A servo's motor needs its first gear, the one on the motor shaft. The shaft steps down to 1.012 mm for its last 1.7 mm, with six ridges that reach 1.09 mm across. The gear drives a 30-tooth aluminium wheel of module 0.3, 25° pressure angle and −0.3 profile shift, on a centre distance of 5.85 mm. That wheel's teeth lie from 0.35 to 1.35 mm above the shaft's step. Stall torque is 6.8 mN·m and speed up to 24,000 rpm, in grease. The shop can't hone a bore this small. 30,000 are needed a year.

The centre distance leaves 5.85 / 0.15 − 30 = 9 teeth. At 25° anything under about 11 teeth is undercut, so I shift the profile by +0.3, which also matches the wheel's −0.3. The teeth measure 3.42 mm over the tips and 2.13 mm at the roots.

A 1.0 mm bore leaves 0.56 mm of metal under the teeth. The press is light, 0.012 mm, and the shaft's ridges bite into the bore. They still hold if the drill cuts slightly large, so no honing is needed.

The tooth force is only 6.8 / 1.35 = 5 N, so free-cutting brass is strong enough, turned from bar and hobbed. A length of 1.7 mm covers the wheel with 0.35 mm over at each side. The teeth are cut 0.025 mm thin for backlash.

The model, in FreeCAD:

```python
"""Motor pinion, drawn with z = 0 on the shaft's step. That leaves the bore's lead-in, at z = 1.7, at the wrong end: press the gear on turned over, lead-in first. Its teeth fit either way up."""

import math
import FreeCAD as App
import Part
from FreeCAD import Vector

STAGES = [(0.3, 9, 30, 5.85), (0.3, 9, 36, 6.75), (0.3, 9, 36, 6.75), (0.4, 10, 38, 9.7)]
PRESSURE_ANGLE, PINION_SHIFT, PINION_ADDENDUM = 25, 0.3, 0.9  # 25 degrees thickens the aluminium wheels' roots
BACKLASH = (0.025, 0.025, 0.02, 0.035)
MOTOR_PINION_L = 1.7
MOTOR_PINION_BORE = 1.0


def polar(radius, angle):
    return Vector(radius * math.cos(math.radians(angle)), radius * math.sin(math.radians(angle)), 0)


def tip_d(form):
    return form["module"] * (form["teeth"] + 2 * form["addendum"] + 2 * form["shift"])


def root_d(form):
    return form["module"] * (form["teeth"] - 2.5 + 2 * form["shift"])


def involute(angle):
    return math.tan(angle) - angle


def tooth_flank(form):
    """One involute flank from root to tip, as (radius, degrees off the tooth's middle)."""
    pressure, pitch = math.radians(PRESSURE_ANGLE), form["module"] * form["teeth"] / 2
    base, tip, root = pitch * math.cos(pressure), tip_d(form) / 2, root_d(form) / 2
    half = (form["module"] * (math.pi / 2 + 2 * form["shift"] * math.tan(pressure)) - form["backlash"]) / (2 * pitch) + involute(pressure)
    start = max(base, root)
    flank = [(r, math.degrees(half - involute(math.acos(base / r)))) for r in (start + (tip - start) * part for part in (0, 0.12, 0.35, 0.65, 1))]
    return [(root, flank[0][1])] * (root < start) + flank


def toothed(form):
    """A gear's outline, with a tooth on +x."""
    flank, teeth = tooth_flank(form), form["teeth"]
    (root, foot), (tip, land) = flank[0], flank[-1]
    outline = []
    for middle in (360 * k / teeth for k in range(teeth)):
        up = [polar(r, middle - a) for r, a in flank]
        down = [polar(r, middle + a) for r, a in reversed(flank)]
        if len(up) == 6:
            outline.append(Part.LineSegment(*up[:2]))
        outline.append(Part.Arc(*up[-5:-2]))
        outline.append(Part.Arc(*up[-3:]))
        outline.append(Part.Arc(up[-1], polar(tip, middle), down[0]))
        outline.append(Part.Arc(*down[:3]))
        outline.append(Part.Arc(*down[2:5]))
        if len(down) == 6:
            outline.append(Part.LineSegment(*down[4:]))
        outline.append(Part.Arc(down[-1], polar(root, middle + 180 / teeth), polar(root, middle + 360 / teeth - foot)))
    return Part.Face(Part.Wire([curve.toShape() for curve in outline]))


def pinion_form(stage):
    module, teeth, _, _ = STAGES[stage]
    return {"module": module, "teeth": teeth, "shift": PINION_SHIFT, "addendum": PINION_ADDENDUM, "backlash": BACKLASH[stage]}


def seat(diameter, mouth, lead):
    """A straight bore up from z = 0, with a lead-in at its mouth."""
    r = diameter / 2
    bore = Part.makeCylinder(r, mouth)
    return bore.fuse(Part.makeCone(r, r + lead, lead, Vector(0, 0, mouth - lead)))


pinion = toothed(pinion_form(0)).extrude(Vector(0, 0, MOTOR_PINION_L))
pinion = pinion.cut(seat(MOTOR_PINION_BORE, MOTOR_PINION_L, 0.1))

result = pinion
Part.show(result)
```
